The upper end of a heater's aluminium body has a live chamber that this part must close to IP54, on a body that runs at up to about 100 °C. Measured from the centre of the end face, the chamber's slot is 3.75 x 12.7 mm, and four round 2.6 mm ports, open toward the slot and free for 30 mm of depth, lie at ±2.85 mm across and ±9.0 mm up and down; the face is cut away above and below by a V whose point is 10 mm from the centre and whose sides rise outward at 30°, and air openings that must stay clear begin 7.4 mm to each side. A 0.3 mm layer of silicone bonds the part to the face, and the part has to hold itself in place while that cures; 40,000 a year are made in moulds without side actions.

Flame-retardant glass-filled polyamide stands the heat beside live parts, and everything here draws in one direction, so a two-plate mould will do. The plate is 10 mm wide and 2.2 mm thick, with V notches that follow the body's face. A round bulge of 13 mm reaches 6.5 mm from the centre, short of the air openings, and takes the gate on its edge.

Four hexagon pegs hold the cap during the cure. They measure 2.84 mm over the corners, so the corners that meet the port's wall crush by up to 0.12 mm, while the flats leave space for sealant. They are 8 mm long with a 0.4 mm lead-in. Four pips, 0.3 mm high, set the silicone's thickness however hard the cap is pressed.

CAD program (build123d, mm):

```python
"""Blind cap. The origin is the centre of the plate's inner face, 0.3 mm off the body's end face; Z points away from the body."""

from math import cos, radians, tan
from build123d import *

HEIGHT = 25
V_DEPTH, V_ANGLE, V_R = 2.5, 30, 0.6
FOLD_T = 1
PORT_D = 2.6
PORT_X = 2.85
SLOPE = tan(radians(V_ANGLE))
FOLD_Z = HEIGHT / 2 - V_DEPTH - FOLD_T / cos(radians(V_ANGLE))
PORT_Z = FOLD_Z + PORT_X * SLOPE - PORT_D / 2 / cos(radians(V_ANGLE))
EARTH_X = 4.1
CAP_W, CAP_T, CAP_R, BULGE_D, DRAFT = 10, 2.2, 0.6, 13, 1
EAR_D = 7.4  # an ear at EARTH_X, which this cap goes without
SEAL_T = 0.3
PIP_D, PIP_X, PIP_Z = 1.2, 3.5, 4.8  # four pips keep the sealant's gap
PEG_D, PEG_L = PORT_D + 0.24, 8  # hexagons: their corners crush in the ports, and their flats leave space for sealant
LEAD_IN = 0.4


def v_notches(drop=0):
    with BuildSketch() as notches:
        with PolarLocations(HEIGHT / 2 - V_DEPTH - drop, 2, start_angle=90):
            Polygon((0, 0), (CAP_W * SLOPE, -CAP_W), (CAP_W * SLOPE, CAP_W), align=None)
        fillet(notches.vertices().filter_by(lambda v: abs(v.X) < V_R), V_R)
    return notches.sketch


def cap_outline(lip=0, drop=0, ear=False):
    with BuildSketch() as outline:
        Rectangle(CAP_W + 2 * lip, HEIGHT + V_DEPTH)
        add(v_notches(drop), mode=Mode.SUBTRACT)
        fillet(outline.vertices().filter_by(lambda v: abs(v.X) > V_R), CAP_R + lip)
        Circle(BULGE_D / 2 + lip)
        if ear:
            with Locations((EARTH_X, 0)):
                Circle(EAR_D / 2 + lip)
    return outline.sketch


def pips():
    with BuildSketch() as spots, GridLocations(2 * PIP_X, 2 * PIP_Z, 2, 2):
        Circle(PIP_D / 2)
    return spots.sketch


drop = 0
ear = False

with BuildPart() as cap:
    with BuildSketch():
        add(cap_outline(drop=drop, ear=ear))
    extrude(amount=CAP_T)
    draft(cap.faces().filter_by(Plane.XY, reverse=True), Plane.XY, DRAFT)
    fillet(cap.edges().group_by(Axis.Z)[-1], CAP_R / 2)
    extrude(pips(), amount=-SEAL_T)
    with BuildSketch(), GridLocations(2 * PORT_X, 2 * PORT_Z, 2, 2):
        RegularPolygon(PEG_D / 2, 6)
    extrude(amount=-PEG_L)
    chamfer(cap.edges().group_by(Axis.Z)[0], LEAD_IN)

result = cap.part
```
